Seven of these hold parts down on a theodolite's upper plate, which makes 280 a year. Each goes through 4 mm of brass with a 3.4 mm hole and into an M3 thread in the 3 mm plate below. A divided circle turns only 0.3 mm under that plate, so nothing may stick out beneath. On four of them an upright frame rises beside the screw, and its root fillet begins 4.5 mm from the screw's axis. Over the edge of a fifth lies a spirit level's tube, 12 mm across, with its axis 10 mm above the clamped brass and 6.5 mm to the side, so a driver can't reach that screw from above. The user tightens them from the side with the instrument's tommy bar, which is just under 1.2 mm thick. A push on the frame pulls each screw with up to 25 N.

A bar from the side calls for a tall round head with a cross hole. The head is 7.5 mm across, so it clears the frame's fillet by 0.75 mm, and 4 mm high. A 1.2 mm hole goes right through at half height, so the bar can enter from either end.

The screw is turned from C360 brass and lacquered. From under the head to the tip is 6.5 mm: 4 mm of clamped brass, then 2.5 mm in the plate. The tip stays 0.5 mm inside the plate's underside, safely off the circle.

The M3 thread stops 1.2 mm below the head in a 2.3 mm neck, which lets the die run out and the head pull down flat. That neck is the weakest section, at 4.2 mm². A pull of 25 N loads it with 6 MPa, so tightening governs, not service.

The part in CadQuery (millimetres):

```python
"""Capstan screw."""

import cadquery as cq

PLATE = 3
TIP = 0.5
TOMMY_D = 1.2
FOOT_T = 4


def turned(*points):
    """Revolves a half section of (radius, z) points about z."""
    return cq.Workplane("XZ").polyline(points).close().revolve(360, (0, 0), (0, 1))


d, tip, end = 3, TIP - FOOT_T - PLATE, -1.2
part = turned((0, tip), (1.15, tip), (d / 2, tip + 0.35), (d / 2, end), (1.15, end), (1.15, 0), (3.75, 0), (3.75, 3.6), (3.35, 4), (0, 4))
tommy_hole = cq.Workplane("YZ", origin=(0, 0, 2)).circle(TOMMY_D / 2).extrude(5, both=True)

result = part.cut(tommy_hole)
```
